- Carries a battery in a soft belt pouch, and stops a tug on the cables from reaching the plugs.
- Datum: centre of a foam frame's front face; x across, y up, z outwards. Hook-and-loop tape holds the part on this frame, whose rim is 12 mm wide.
- Pouch inside: 115 x 162 mm, corners 13.5 mm.
- Battery: 47 x 139 x 37 mm, 530 g, centred on a 3 mm pad. Two straps hold it, 20 mm wide and 1.5 mm thick, at y = -30 and 40.
- Cables enter through both sides at y = -56, z = 39.5, in a bundle up to 10.6 mm thick. Each side has a rubber grommet there, whose 25 mm rim stands 2 mm into the pouch. A tie 4.8 x 1.3 mm grips each bundle just inside.
- Tug: 50 N along the bundle.
- It must lift out for service. 20 a year.

A flat plate with two folded lugs does both jobs, so it is cut by laser from 3 mm 5052 sheet, which folds without cracking, and bent on the brake.

The plate is 157 mm long and 110 mm wide over the foam's sides, 2.5 mm clear of the pouch and 0.5 mm clear of the grommets' rims. Its ends narrow to 82 mm, because square ends at full width would hit the rounded corners. Four slots of 21 x 5 mm beside the battery take the straps.

Each lug is 11 mm wide and stands edge-on to the tug. At its foot, 50 N x 36.5 mm on a 60.5 mm³ section gives 30 N/mm², under a sixth of yield. The fold passes this moment into the plate as a twist, and this sets the sheet's thickness: 1825 N mm on a strip 11 x 3 mm gives a shear of about 66 N/mm², where 5052-H32 yields at about 110. In 1.9 mm sheet the shear would be about 160 N/mm². The fold is still to be tested. Two slots of 2.3 x 5.8 mm, one on each side of the bundle's height, pass the tie. A 3 mm relief beside each fold keeps the sheet from tearing there, and leaves 82 mm for the ends. The carriers for valves, pump and controls have the same lugs, so their designers are asked for 3 mm sheet too, with screws to suit.

CAD program (CadQuery, mm):

```python
"""Battery carrier.

The origin is the middle of the plate's front face, 3 mm in front of the brief's datum.
Here x runs down, y runs against the brief's x, and z runs back into the foam.
Three other carriers share these sizes: for valves, pump and controls. This one is pouch 2.
"""

import math
import cadquery as cq

POUCH_W = 118
POUCH_H = 165
NYLON = 1.5
FOAM = 3
PLATE = 3  # 1.9 would yield in the twist at a lug's fold
PLATE_PLAY = 2.5
DECK = NYLON + FOAM + PLATE
GROMMET_AT = (-56, 44)
LUG_W, LUG_HEAD, WING_TOP, WING_R = 11, 6, 68, 6  # behind each grommet a lug is folded up from the carrier's wing
TIE_W = 4.8
TIE_T = 1.3
TIE_BORE = 10.6
BATTERY = (47, 139, 37)
STRAP_W = 20
BATTERY_STRAPS = (-30, 40)
BRACKET_W = 82  # BRACKET_W leaves a relief as wide as the sheet is thick
SLOT_R = 0.4

INSIDE = (POUCH_H - 2 * NYLON, POUCH_W - 2 * NYLON)
CARRIER = (INSIDE[1] - 2 * PLATE_PLAY, INSIDE[0] - 2 * PLATE_PLAY)
STRAP_SLOT = (STRAP_W + 1, 5)
BATTERY_HOLES = [(-y, side * (BATTERY[0] / 2 + 0.5)) for side in (-1, 1) for y in BATTERY_STRAPS]
LUG_X, LUG_AT = (CARRIER[0] - LUG_W) / 2, TIE_BORE / 2 - GROMMET_AT[0] - PLATE  # across and along a carrier, to where the lug's fold begins
RELIEF = (CARRIER[0] - BRACKET_W) / 2 - LUG_W
GROMMET_Z = DECK - GROMMET_AT[1]
LUG_END = GROMMET_Z - TIE_BORE / 2 - LUG_HEAD
LUG_SLOTS = [
    (across, GROMMET_Z + side * (TIE_BORE + TIE_T) / 2)
    for across in (-LUG_X, LUG_X)
    for side in (-1, 1)
]

# They widen a carrier onto the sides of its foam frame, with a relief beside each lug's fold.
reliefs = (
    cq.Workplane("XY")
    .pushPoints([(LUG_AT, side * (BRACKET_W + RELIEF) / 2) for side in (-1, 1)])
    .slot2D(2 * RELIEF, RELIEF)
    .extrude(PLATE)
)
wings = (
    cq.Workplane("XY")
    .center((LUG_AT - WING_TOP) / 2, 0)
    .rect(LUG_AT + WING_TOP, CARRIER[0])
    .extrude(PLATE)
    .edges("|Z and <X")
    .fillet(WING_R)
    .cut(reliefs)
)

strap_slots = (
    cq.Workplane("XY")
    .workplane(offset=-PLATE)
    .pushPoints(BATTERY_HOLES)
    .rect(*STRAP_SLOT)
    .extrude(3 * PLATE)
    .edges("|Z")
    .fillet(SLOT_R)
)
plate = (
    cq.Workplane("XY")
    .rect(CARRIER[1], BRACKET_W)
    .extrude(PLATE)
    .union(wings)
    .cut(strap_slots)
)

# a lug, folded forward about an axis PLATE in front of the plate
C45 = math.cos(math.radians(45))
lug = (
    cq.Workplane("XZ")
    .moveTo(LUG_AT, 0)
    .lineTo(LUG_AT, PLATE)
    .threePointArc((LUG_AT + 2 * PLATE * C45, -PLATE + 2 * PLATE * C45), (LUG_AT + 2 * PLATE, -PLATE))
    .lineTo(LUG_AT + 2 * PLATE, LUG_END)
    .lineTo(LUG_AT + PLATE, LUG_END)
    .lineTo(LUG_AT + PLATE, -PLATE)
    .threePointArc((LUG_AT + PLATE * C45, -PLATE + PLATE * C45), (LUG_AT, 0))
    .close()
    .extrude(LUG_W / 2, both=True)
)
tie_slots = (
    cq.Workplane("YZ", origin=(LUG_AT, 0, 0))
    .pushPoints(LUG_SLOTS)
    .rect(TIE_W + 1, TIE_T + 1)
    .extrude(3 * PLATE)
    .edges("|X")
    .fillet(SLOT_R)
)

result = (
    plate
    .union(lug.translate((0, -LUG_X, 0)))
    .union(lug.translate((0, LUG_X, 0)))
    .cut(tie_slots)
)
```
